Three brass charging contacts of a rover's dock, at up to 14.6 V and 5 A, must be held and insulated behind a 2.66 mm steel plate through which they reach forward. With the dock's centre as datum, seen from behind, the contacts sit at (−22, 26), (0, 17) and (23, 24) mm, each in a 14 mm hole in the plate and each with a 6.08 mm shank that is pressed in from the plate's side; the plate also has clearance holes for M2.5 screws, 8 mm long, on a 46 mm radius at 45°, 135°, 225° and 315°. A bronze tab, live with the first contact, crosses behind the hole at 135°, 5.9 mm from the plate. A rail lies 6.35 mm behind the plate and two shims stand 109 mm apart, the place is sandy and sometimes damp, and each year takes four.

The part must insulate, hold a press fit and fit into 6.35 mm. Acetal takes up little water and cuts cleanly, so I use 5 mm sheet, which leaves 1.35 mm to the rail.

A laser cuts the disc, 108 mm in diameter. That leaves nearly 7 mm of plastic outside the fixing threads and 0.5 mm to each shim. One disc for all three contacts keeps their spacing true.

The contacts' holes are reamed to 6 mm, so the 6.08 mm shanks sit 0.08 mm tight. A small chamfer on the plate's side leads them in. The four fixing holes are tapped M2.5 right through, so no nuts are needed behind. But plate and disc are 7.66 mm thick together: 8 mm screws would stand 0.34 mm out, and the one at 135° would end 0.56 mm short of the live tab, a gap that a drop of water bridges. I therefore ask the dock's designer for four 6 mm screws in their place. These end 1.66 mm inside the plastic and 2.56 mm from the tab, and their 3.34 mm of thread, 1.3 diameters, is enough for a disc that carries only contacts.

The model, in CadQuery:

```python
"""Contact disc. The origin lies 25 mm below the dock's centre, on the plate's rear face; +z runs toward the rail."""

import cadquery as cq

LEAD_IN = 0.4
DISC_R, DISC_Z, DISC_T, DISC_SCREW_R = 54, 25, 5, 46
CONTACTS = [(-22, 51, 30), (0, 42, 55), (23, 49, 100)]  # place, and the way its lead leaves
STUD_SEAT = 6

disc = cq.Workplane("XY").center(0, DISC_Z).circle(DISC_R).extrude(DISC_T)

# For M2.5 x 6 screws: through the plate they end 1.66 mm inside the disc, clear of the live tab behind it
disc = (
    disc.faces(">Z")
    .workplane(origin=(0, DISC_Z, 0))
    .polarArray(DISC_SCREW_R, 45, 360, 4)
    .hole(2.5)
)

# Stud seats, with a lead-in on the rear face
disc = (
    disc.faces(">Z")
    .workplane(origin=(0, 0, 0))
    .pushPoints([(x, y) for x, y, _ in CONTACTS])
    .hole(STUD_SEAT)
    .faces("<Z")
    .edges(cq.selectors.RadiusNthSelector(1))
    .chamfer(LEAD_IN)
)

result = disc
```
